This is the largest of the gears that a child watches through a toy robot's clear cover, and it drives the others at 37.5 rpm with less than 5 mN m. From the shoulder of its shaft, the shaft goes on forward as a hexagon 3.8 mm across flats and 2.9 mm long; two 15-tooth gears stand 26 mm away and a 10-tooth one 23.5 mm away, all of module 1, 2.9 mm thick, with their backs in the shoulder's plane. A wall lies 0.4 mm behind that plane, a 3 mm pin of the cover ends on the axis 4.7 mm ahead of it, everything runs dry, and the factory fits 100,000 a year by hand.

A 26 mm distance to 15 teeth gives 2 x 26 - 15 = 37 teeth, and the 10-tooth gear agrees. The load is tiny and the look matters, so I mould it in red ABS, as thick as its mates at 2.9 mm.

Eight oval windows and eight small triangles make the turning easy to see. The webs between the ovals are still about 2 mm wide.

For quick fitting, the gear slips onto the shaft without force. Its hexagon is 3.9 mm across flats, with a flared mouth. The socket is 3.1 mm deep, so the 2.9 mm hexagon doesn't bottom. A hub 4.3 mm high closes it at the front with 1.2 mm of plastic and stops 0.4 mm short of the cover's pin. That pin then keeps the gear on, and no screw or clip shows.

The model, in FreeCAD:

```python
"""Chest gear."""

import math
import FreeCAD as App
import Part
from FreeCAD import Vector


def polar(radius, angle, z=0):
    return Vector(radius * math.cos(math.radians(angle)), radius * math.sin(math.radians(angle)), z)


CROWN_AF = 3.8
CHEST_T = 37
SHOW_M = 1
SHOW_LASH = 0.15
SHOW_T = 2.9
CHEST_HUB = 1.4

Z = Vector(0, 0, 1)


def polygon(sides, flats, z):
    points = [polar(flats / 2 / math.cos(math.pi / sides), 360 * k / sides, z) for k in range(sides)]
    return Part.makePolygon(points + points[:1])


def gear_outline(module, teeth, lash):
    """20 degree involute teeth, each thinner by lash; one points along +x."""
    pitch = module * teeth / 2
    base, root, tip = pitch * math.cos(math.radians(20)), pitch - 1.25 * module, pitch + 0.95 * module
    involute = lambda r: math.tan(math.acos(base / r)) - math.acos(base / r)
    half = lambda r: math.degrees((math.pi * module / 2 - lash) / (2 * pitch) + involute(pitch) - involute(r))
    low = max(base, root + 0.25 * module)
    flank = [(root, half(low) * (0.9 if teeth < 14 else 1)), *((r, half(r)) for r in (low, (low + tip) / 2, tip))]
    edges = []
    for k in range(teeth):
        up, down = ([polar(r, 360 * k / teeth + way * a) for r, a in flank] for way in (-1, 1))
        after = polar(root, 360 * (k + 1) / teeth - flank[0][1])
        edges += [
            Part.LineSegment(up[0], up[1]).toShape(),
            Part.Arc(up[1], up[2], up[3]).toShape(),
            Part.LineSegment(up[3], down[3]).toShape(),
            Part.Arc(down[3], down[2], down[1]).toShape(),
            Part.LineSegment(down[1], down[0]).toShape(),
            Part.LineSegment(down[0], after).toShape(),
        ]
    return Part.Face(Part.Wire(edges))


gear = gear_outline(SHOW_M, CHEST_T, SHOW_LASH).extrude(Vector(0, 0, SHOW_T))

ellipse = Part.Wire([Part.Ellipse(Vector(10.8, 0, 0), 4, 2.8).toShape()])
window = Part.Face(ellipse).extrude(Vector(0, 0, SHOW_T))
corners = [Vector(14.6, 0, 0) + polar(1.9, 180 + 120 * k) for k in range(3)]
triangle = Part.Face(Part.makePolygon(corners + corners[:1])).extrude(Vector(0, 0, SHOW_T))
cuts = []
for k in range(8):
    cuts.append(window.rotated(Vector(0, 0, 0), Z, 45 * k))
    cuts.append(triangle.rotated(Vector(0, 0, 0), Z, 22.5 + 45 * k))
gear = gear.cut(cuts)

top = SHOW_T + CHEST_HUB
hub = Part.makeCone(4.1, 4, top - 1, Vector(0, 0, 1))
hub = hub.makeFillet(1, [e for e in hub.Edges if abs(e.CenterOfMass.z - top) < 1e-4])

# a ring round the hub
ring = Part.makeCone(6.3, 6.2, 0.7, Vector(0, 0, SHOW_T))
ring = ring.cut(Part.makeCone(5, 5.1, 0.7, Vector(0, 0, SHOW_T)))

gear = gear.fuse([hub, ring]).removeSplitter()

# it slips onto the shaft's hexagon, and the cover's pin keeps it there
flats = CROWN_AF + 0.1
socket = Part.makeLoft([polygon(6, flats + 2 * 0.4, -0.1), polygon(6, flats, 0.3), polygon(6, flats, 3.1)], True, True)
gear = gear.cut(socket)

result = gear
Part.show(result)
```
